- The backbone of a lid feeder: it joins two legs and carries the units that move the lids.
- Datum: the front leg's axis, on the leg's upper end. The rear leg is 129 mm behind. Both are 30 mm square with an M8 thread up the axis.
- The units stand 30 mm above the datum, on a line 30 mm to the left of the legs. A slide is screwed on 15.5 and 75.5 mm in front, and needs support to at least 180 mm in front. A lid track is screwed on 104.5 and 164.5 mm behind.
- A bin hangs on the left side, between 94 and 179 mm behind.
- A cross beam joins the right side, 58 mm behind.
- Slide and track must be movable lengthwise for alignment.
- Someone may lean on the front end with 100 N.
- 30 a year.

Everything on this beam sits in lines and needs lengthwise adjustment, which slotted profile gives free of machining. A 60 x 30 mm section of 6063 has two slots on top, 30 mm apart: one falls over the legs, the other on the line of the units. Its side slots take the bin and the cross beam. Lying flat, it has the 30 mm height asked for.

It is sawn to 378 mm. That reaches 198.5 mm in front of the front leg, under the slide, and 179.5 mm behind it, to the end of the bin.

The only machining is two 9 mm holes through the right-hand slots, 129 mm apart, countersunk for M8 screws into the legs.

A person leaning on the front end gives 100 x 198.5 = 19.9 N m about the front leg. The rear screw holds this with 19,900 / 129 = 154 N, so the overhang needs no third leg.

The model, in CadQuery:

```python
"""Feeder beam. Its origin is in the middle of its front end; z runs to the rear, x to the left and y up. The datum on the front leg is at (-15, -15, 198.5)."""

import cadquery as cq

CLEAR = {3: 3.4, 4: 4.5, 5: 5.5, 6: 6.6, 8: 9}
SINK = {3: 6.72, 4: 8.96, 5: 11.2, 8: 17.92}  # heads of ISO 10642
SLOT_MOUTH, SLOT_LIP, SLOT_DEPTH = 8.2, 2.5, 9  # T-slot 8
EDGE_W = 37
SLOT_PITCH = 43
SLOT_Y = [EDGE_W + k * SLOT_PITCH for k in range(17)]
POST = 30
BEAM_X = 625
BEAM_Y = (247, 625)
FEEDER_LEGS = [(BEAM_X + POST / 2, SLOT_Y[9] + SLOT_PITCH / 2), (BEAM_X + POST / 2, SLOT_Y[12] + SLOT_PITCH / 2), (755, SLOT_Y[10] + SLOT_PITCH / 2)]


def t_slot(length, half=8, depth=SLOT_DEPTH):
    """A T-slot that opens toward +y at the origin."""
    side = [(SLOT_MOUTH / 2, 1), (SLOT_MOUTH / 2, -SLOT_LIP), (half, -SLOT_LIP), (half, -5), (half + 5 - depth, -depth)]
    return cq.Workplane("XY").polyline(side + [(-x, y) for x, y in side[::-1]]).close().extrude(length)


def beam_profile(length):
    profile = (
        cq.Workplane("XY")
        .rect(2 * POST, POST)
        .extrude(length)
        .edges("|Z")
        .fillet(3)
        .faces(">Z")
        .workplane(origin=(0, 0, length))
        .rarray(POST, 1, 2, 1)
        .hole(2 * 3.4)
    )
    profile = profile.cut(cq.Workplane("XY").rect(9, 25).extrude(length).edges("|Z").fillet(2))
    slot = t_slot(length)
    slots = [
        slot.translate((-POST / 2, POST / 2, 0)),
        slot.translate((POST / 2, POST / 2, 0)),
        slot.rotate((0, 0, 0), (0, 0, 1), -90).translate((POST, 0, 0)),
    ]
    for turn in (0, 180):
        for tool in slots:
            profile = profile.cut(tool.rotate((0, 0, 0), (0, 0, 1), turn))
    return profile


length = BEAM_Y[1] - BEAM_Y[0]
legs = [y - BEAM_Y[0] for _, y in FEEDER_LEGS[:2]]

result = (
    beam_profile(length)
    .copyWorkplane(cq.Workplane("ZX", origin=(-POST / 2, POST / 2, 0)))
    .pushPoints([(z, 0) for z in legs])
    .cskHole(CLEAR[8], SINK[8], 90)
)
```
